Shell for a right-angle SFF-8643 receptacle. Datum: port middle x = 0, rear y = 0, board z = 0.

**Plug, from +y:** slides over a snout 8.95 x 7.6, centred at z = 6.55, from y = 16.6 to 22.6. Its 1.0 cards enter 7.85 wide slots at z = 4.55 and 8.55. Its latch needs a 4.1 x 1.8 window at y = 21.3, above z = 12.6, and pulls 50 N. Upside-down plugs must stop.

**Board:** 1.0 holes at (4, 5.3) and (0, 16.2); 2 mm screws at (±5.5, 14.3), reaching z = 4.43.

**Wafers, from behind:** nine at 0.75 pitch, 9.95 high, to y = 14.4. Each has a 0.35 tongue on top, a 0.35 x 0.8 key 1.2 long in front (z = 1.5, 2, 1 in turn from +x), and 0.2 thick beams reaching y = 22.3. Press-fit tails run from its underside into the board, down to z = -2.2; the shell presses them in.

**Rear clip:** 0.2 strip, catching at z = 2.5 and 11.1.

Height limit 14.47; 80,000 yearly.

With this much fine detail at 80,000 a year, the shell is injection moulded, in PPS with 40% glass for stiffness. The mould opens along the plug's path, with slides above and below. The outer sides have 0.5° of draft; the card slots have none, so the cards stay level.

A hood 13.7 mm high carries the latch window. The bar in front of it is 1.5 mm deep and about 1.0 mm thick, and sees about 70 MPa at 50 N. The screws enter a wall 4.6 mm thick, whose cheeks are cored to avoid sink marks.

Each wafer has its own roof groove, 0.39 mm wide, and a pocket at its own key's height, so a wrong wafer stands proud. Beams move in 0.3 mm grooves. A rib under the snout stops an inverted plug.

Two 0.94 mm pegs locate the port. The clip catches on barbs under the side walls and ramps on the roof.

The part in FreeCAD (millimetres):

```python
"""Port housing. The receptacle's shell: rear body, wall, latch hood and nose."""

import FreeCAD as App
import Part
from FreeCAD import Vector
from math import radians, tan

DRAFT = 0.5
BODY_W, BODY_L, BODY_H = 9.1, 12, 11.2
HOOD_W, HOOD_L, HOOD_H, HOOD_T = 15.1, 11.2, 13.7, 1.1
BROW_W, BROW_L = 7, 0.5
LATCH_W, LATCH_L, LATCH_Y, LATCH_R = 4.1, 1.8, 21.3, 0.4  # window for an SFF-8643 plug's latch
LATCH_RAMP_L, LATCH_RAMP_H = 0.3, 0.2
TRACK_DEPTH = 0.15
RECESS_W, RECESS_L, RECESS_Y, RECESS_DEPTH = 8.8, 2.3, 14.3, 1
CORE_X, CORE_W, CORE_H, CORE_ZS, CORE_DEPTH = 5.9, 1.6, 1.5, (9.7, 12.1), 2.8
FRONT_CORE_Z = 7.2  # a third pocket in each cheek, from the front
FLUTE_W, FLUTE_H, FLUTE_Z, FLUTE_PITCH, FLUTE_DEPTH = 0.7, 2.8, 6.6, 1.2, 0.8
SLIT_W, SLIT_H, SLIT_DEPTH = 3, 0.5, 0.5
CATCH_W, CATCH_L, CATCH_H, CATCH_X, CATCH_Y = 1.4, 1.2, 0.3, 2.5, 1.6
CATCH_ROOM = 0.35  # a ramp ends short of its window's front edge, so that the clip can bow as it snaps over
BARB_W, BARB_L, BARB_H, BARB_X, BARB_Y = 0.6, 0.5, 0.2, 3.95, 1.3  # under the side walls, for the clip's foot
HEEL_L, HEEL_H = 2, 2.5  # the step under the rear, into which the clip hooks
WALL_L, RAIL_W, RAIL_H = 4.6, 1.2, 2.5
NOSE_W, NOSE_H, NOSE_Z, NOSE_L = 8.95, 7.6, 6.55, 6  # SFF-8643 snout
PADDLE_W, PADDLE_L, PADDLE_GAP, PADDLE_PITCH, PADDLE_LEAD = 7.85, 7, 1.2, 4, 0.2  # SFF-8643 slots for two 1.0 cards
STOP_W, STOP_H = 3, 1  # a rib under the nose meets the latch of a plug that is upside down
GROOVE_W, GROOVE_H, GROOVE_Y, ROOT_ROOM_H = 0.3, 2.3, 16.2, 2.6  # the beams lift freely in grooves without draft
TIP_ROOM_L, TIP_ROOM_H, TIP_ROOM_Z = 0.9, 3.5, 2.2  # at the front they open through the nose, for the beams' tips
PEGS = [(4, 5.3), (0, 16.2)]  # they enter the board before the tails
PEG_D = 0.94
PEG_L = 2.8
PEG_TIP = 0.25
FIX_X = 5.5
FIX_Y = 14.3
FIX_PILOT = 1.7
FIX_DEPTH = 5.5
COLUMNS, CONTACT_PITCH = 9, 0.75  # SFF-8643
WAFER_L = 14.4
WAFER_H = 9.95
WAFER_PLAY = 0.05
GUIDE_T = 0.35
GUIDE_H = 0.3
GUIDE_PLAY = 0.04
TAB_L, TAB_H, TAB_ZS = 1.2, 0.8, {"plus": 1.5, "minus": 2, "ground": 1}  # a key seats only in its own kind's pocket
FUNNEL_W, FUNNEL_L = 0.1, 0.4  # lead-in at each side of a groove
STRIP = 0.2
CLIP_R = 0.4
CLIP_TOP = 11.1
WALL_FRONT, HOOD_FRONT, STACK_W = BODY_L + WALL_L, BODY_L + HOOD_L, COLUMNS * CONTACT_PITCH
NOSE_FRONT, GUIDE_W = WALL_FRONT + NOSE_L, GUIDE_T + GUIDE_PLAY
PADDLE_ZS = [NOSE_Z - PADDLE_PITCH / 2, NOSE_Z + PADDLE_PITCH / 2]
STAGGER = {"plus": 1, "minus": 0, "ground": 2}
WAFERS = [(((COLUMNS - 1) / 2 - i) * CONTACT_PITCH, list(STAGGER)[i % len(STAGGER)]) for i in range(COLUMNS)]


def drafted(width, height, z, start, end, draft=DRAFT):
    """A block along y, centred on x = 0 and z, that narrows from start to end."""
    inset = abs(end - start) * tan(radians(draft))
    (y1, w1, h1), (y2, w2, h2) = sorted([
        (start, width / 2, height / 2),
        (end, width / 2 - inset, height / 2 - inset),
    ])
    return Part.makeWedge(-w1, y1, z - h1, z - h2, -w2, w1, y2, z + h1, z + h2, w2)


def boxes(width, length, height, centres):
    """Equal boxes about their centres."""
    corner = Vector(width / 2, length / 2, height / 2)
    return [Part.makeBox(width, length, height, Vector(*centre) - corner) for centre in centres]


def prism(points, direction):
    """A polygon, extruded."""
    return Part.Face(Part.makePolygon(points + points[:1])).extrude(direction)


def bar(profile, x, width):
    """A profile of (y, z) points, extruded to both sides of x."""
    return prism([Vector(x - width / 2, y, z) for y, z in profile], Vector(width, 0, 0))


def funnel(x, z, width, height, mouth, end):
    """A groove along y, upwards from z, with a lead-in at its mouth."""
    side = [(width / 2 + FUNNEL_W, mouth), (width / 2, mouth + FUNNEL_L), (width / 2, end)]
    corners = side + [(-px, py) for px, py in reversed(side)]
    return prism([Vector(x + px, py, z) for px, py in corners], Vector(0, 0, height))


def wafer_room():
    """Open to the rear and below. Each wafer has a groove for its tongue, a pocket for its key and grooves for its beams."""
    flare = 2 * WAFER_L * tan(radians(DRAFT))
    room = drafted(STACK_W + WAFER_PLAY + flare, 2 * (WAFER_H + WAFER_PLAY) + flare, 0, 0, WAFER_L)
    ceiling = WAFER_H + GUIDE_H  # of the roof's grooves, which press the wafers home
    under_ceiling = bar([(0, 0), (WAFER_L, 0), (WAFER_L, ceiling), (0, ceiling + flare / 2)], 0, 2 * STACK_W)
    parts = []
    for x, _ in WAFERS:
        tongue = funnel(x, WAFER_H, GUIDE_W, 2 * GUIDE_H, STRIP, WAFER_L)
        parts.append(tongue.common(under_ceiling))
    # round the beams' roots
    parts += boxes(STACK_W, GROOVE_Y - WAFER_L, ROOT_ROOM_H,
                   [(0, (WAFER_L + GROOVE_Y) / 2, z) for z in PADDLE_ZS])
    for x, kind in WAFERS:
        key_h = TAB_H + GUIDE_PLAY
        parts.append(funnel(x, TAB_ZS[kind] - key_h / 2, GUIDE_W, key_h, WAFER_L, WAFER_L + TAB_L + WAFER_PLAY))
        for z in PADDLE_ZS:
            parts.append(funnel(x, z - GROOVE_H / 2, GROOVE_W, GROOVE_H, GROOVE_Y, NOSE_FRONT))
        parts += boxes(GROOVE_W, TIP_ROOM_L, TIP_ROOM_H,
                       [(x, NOSE_FRONT - TIP_ROOM_L / 2, NOSE_Z + z) for z in (-TIP_ROOM_Z, TIP_ROOM_Z)])
    return room.multiFuse(parts)


slope = tan(radians(DRAFT))
half, half_front = HOOD_W / 2, HOOD_W / 2 - WALL_L * slope

# body
housing = drafted(BODY_W, BODY_H, BODY_H / 2, BODY_L, STRIP)
housing = housing.cut(Part.makeBox(BODY_W, HEEL_L, HEEL_H, Vector(-BODY_W / 2, 0, 0)))
rear_edges = [e for e in housing.Edges if e.BoundBox.YMax < STRIP + 0.01 and e.BoundBox.ZLength < 0.01]
housing = housing.makeFillet(CLIP_R, rear_edges)

# ramps for the clip
for x, y, z, width, length, rise in (
    (CATCH_X, CATCH_Y - CATCH_ROOM / 2, CLIP_TOP, CATCH_W, CATCH_L - CATCH_ROOM, CATCH_H),
    (BARB_X, BARB_Y, HEEL_H, BARB_W, BARB_L, -BARB_H),
):
    rear, front = y - length / 2, y + length / 2
    for side in (-x, x):
        ramp = bar([(rear, z), (front, z), (front, z + rise), (front - abs(rise), z + rise)], side, width)
        housing = housing.fuse(ramp)

# wall
wall = prism(
    [
        Vector(-half, BODY_L, 0), Vector(half, BODY_L, 0),
        Vector(half_front, WALL_FRONT, 0), Vector(-half_front, WALL_FRONT, 0),
    ],
    Vector(0, 0, HOOD_H),
)
housing = housing.fuse(wall)

# hood with its two rails
rail_x, roof_z = half_front - RAIL_W, HOOD_H - HOOD_T
drop = (HOOD_FRONT - WALL_FRONT) * slope
hood = drafted(2 * half_front, RAIL_H, HOOD_H - RAIL_H / 2, WALL_FRONT, HOOD_FRONT)
# the channel between the rails widens and rises to the front, and its corners grow round
wide = Part.makeWedge(-rail_x, WALL_FRONT, 0, 0, -rail_x - drop,
                      rail_x, HOOD_FRONT, roof_z, roof_z, rail_x + drop)
tall = Part.makeWedge(-rail_x, WALL_FRONT, 0, 0, -rail_x,
                      rail_x, HOOD_FRONT, roof_z, roof_z + drop, rail_x)
apex = Vector(rail_x, WALL_FRONT, roof_z)
sliver = Part.Face(Part.makePolygon([
    apex, Vector(rail_x, HOOD_FRONT, roof_z), Vector(rail_x + drop, HOOD_FRONT, roof_z), apex,
]))
corner = sliver.revolve(apex, Vector(0, -1, 0), 90)
hood = hood.cut([wide, tall, corner, corner.mirror(Vector(0, 0, 0), Vector(1, 0, 0))])
brow = Part.makeBox(BROW_W, BROW_L, HOOD_T - 2 * drop, Vector(-BROW_W / 2, HOOD_FRONT, roof_z + drop))
housing = housing.fuse(hood).fuse(brow)

# nose, and the rib under it
nose = drafted(NOSE_W, NOSE_H, NOSE_Z, WALL_FRONT, NOSE_FRONT)
rib = drafted(STOP_W, STOP_H, STOP_H / 2, WALL_FRONT, NOSE_FRONT)
housing = housing.fuse(nose).fuse(rib)

window = Part.makeBox(LATCH_W, LATCH_L, HOOD_T, Vector(-LATCH_W / 2, LATCH_Y - LATCH_L / 2, roof_z))
window = window.makeFillet(LATCH_R, [e for e in window.Edges if e.BoundBox.ZLength > HOOD_T / 2])
# lead-in for the latch
brow_front, brow_z = HOOD_FRONT + BROW_L, roof_z + drop
latch_ramp = bar(
    [(brow_front, brow_z), (brow_front, brow_z + LATCH_RAMP_H), (brow_front - LATCH_RAMP_L, brow_z)], 0, LATCH_W
)
housing = housing.cut(window).cut(latch_ramp)
housing = housing.cut(boxes(RECESS_W, RECESS_L, 2 * RECESS_DEPTH, [(0, RECESS_Y, HOOD_H)]))
housing = housing.cut(boxes(LATCH_W, LATCH_Y - RECESS_Y, 2 * TRACK_DEPTH,
                            [(0, (RECESS_Y + LATCH_Y) / 2, HOOD_H)]))

# cored pockets
cores = [(BODY_L, z) for z in CORE_ZS] + [(WALL_FRONT, FRONT_CORE_Z)]
housing = housing.cut(boxes(CORE_W, 2 * CORE_DEPTH, CORE_H,
                            [(x, y, z) for x in (-CORE_X, CORE_X) for y, z in cores]))
housing = housing.cut(boxes(FLUTE_W, 2 * FLUTE_DEPTH, FLUTE_H,
                            [(x + dx, BODY_L, FLUTE_Z)
                             for x in (-CORE_X, CORE_X) for dx in (-FLUTE_PITCH / 2, FLUTE_PITCH / 2)]))
housing = housing.cut(Part.makeBox(SLIT_W, SLIT_DEPTH, SLIT_H, Vector(-SLIT_W / 2, BODY_L, BODY_H)))
housing = housing.cut(wafer_room())

# card slots
housing = housing.cut(boxes(PADDLE_W, PADDLE_L, PADDLE_GAP,
                            [(0, NOSE_FRONT - PADDLE_L / 2, z) for z in PADDLE_ZS]))
for z in PADDLE_ZS:
    lead = drafted(PADDLE_W + 2 * PADDLE_LEAD, PADDLE_GAP + 2 * PADDLE_LEAD, z,
                   NOSE_FRONT, NOSE_FRONT - PADDLE_LEAD, 45)
    housing = housing.cut(lead)

pilots = [Part.makeCylinder(FIX_PILOT / 2, FIX_DEPTH, Vector(x, FIX_Y, 0)) for x in (-FIX_X, FIX_X)]
housing = housing.cut(pilots)

# pegs
for x, y in PEGS:
    peg = Part.makeCylinder(PEG_D / 2, STOP_H + PEG_L, Vector(x, y, -PEG_L))
    peg = peg.makeChamfer(PEG_TIP, [e for e in peg.Edges if e.BoundBox.ZMax < -PEG_L + PEG_TIP])
    housing = housing.fuse(peg)

result = housing.removeSplitter()
Part.show(result)
```
